A vehicle finds its charging dock by a lamp, which it sees with a small light sensor at its rear. Room light from the side disturbs the sensor, so it needs a shade.

- The sensor is 5 mm in diameter and reaches 7 mm out from a holder with a 15 x 15 mm face.
- Around it the holder has a spigot, 8 mm in diameter and 4 mm long. At its root lies a neck of 7.4 mm diameter, 1.75 mm wide.
- The shade is pushed on and pulled off by hand, without tools.
- It must end within 12 mm of the holder's face, before the dock's parts.
- The view straight back stays open.
- Dry classroom; 1,000 a year.

The shade is a square cap, 15 x 15 mm to match the holder and 8.75 mm long. It covers the 7 mm sensor and stays inside the 12 mm limit. A 6 mm hole in its end leaves the view open to the lamp. Black PA6 stops stray light and is tough enough for snap fingers.

Inside the cap stands a sleeve, slit into four fingers. Its bore is 8.1 mm, free on the spigot, with a bead of 7.5 mm near the mouth. Each finger gives 0.25 mm as the bead passes the 8 mm spigot, and then springs into the neck. The bead has a ramp on both sides, so the cap also pulls off by hand. The outer walls, 1.2 mm thick, cover the slits against side light.

It is injection moulded. The bead is an undercut, so a sleeve in the mould draws out from behind the fingers first. They can then spring off the core pin.

The part in CadQuery (millimetres):

```python
"""Hood."""

import cadquery as cq

GRID = 15
DRAFT = 0.6
SPIGOT_D = 8
HOOD_L = 8.75
HOOD_WALL = 1.2
BEAD, BEAD_L, FINGER_SLIT = 0.25, 1.6, 1.2  # the hood snaps on


def drafted(width, length, radius, height, draft=DRAFT):
    """A rounded box that narrows upward over height."""
    outline = cq.Sketch().rect(width, length).vertices().fillet(radius)
    return cq.Workplane("XY").placeSketch(outline).extrude(height, taper=draft)


def hood_sleeve():
    return cq.Workplane(obj=cq.Solid.makeCone((SPIGOT_D + 2.2) / 2, (SPIGOT_D + 2.4) / 2, HOOD_L - 1))


def make_hood():
    """Keeps the room's light off the phototransistor. Four fingers snap over the holder's spigot; their bead has a ramp on both sides."""
    room = drafted(GRID - 2 * HOOD_WALL, GRID - 2 * HOOD_WALL, 0.6, HOOD_L - HOOD_WALL)
    hood = drafted(GRID, GRID, 0.6, HOOD_L).cut(room).union(hood_sleeve())

    free, bead, roof = SPIGOT_D / 2 + 0.05, SPIGOT_D / 2 - BEAD, HOOD_L - HOOD_WALL
    bore = (
        cq.Workplane("XZ")
        .polyline([(0, 0), (free, 0), (bead, BEAD_L - 0.6), (bead, BEAD_L - 0.2), (free, BEAD_L + 0.2), (free, roof), (3, roof), (3, HOOD_L), (0, HOOD_L)])
        .close()
        .revolve(360, (0, 0), (0, 1))
    )
    hood = hood.cut(bore)

    slit = cq.Workplane("XY").box(SPIGOT_D + 3, FINGER_SLIT, HOOD_L - HOOD_WALL - 1, centered=(True, True, False))
    for angle in (45, 135):
        hood = hood.cut(slit.rotate((0, 0, 0), (0, 0, 1), angle))
    return hood


result = make_hood()
```
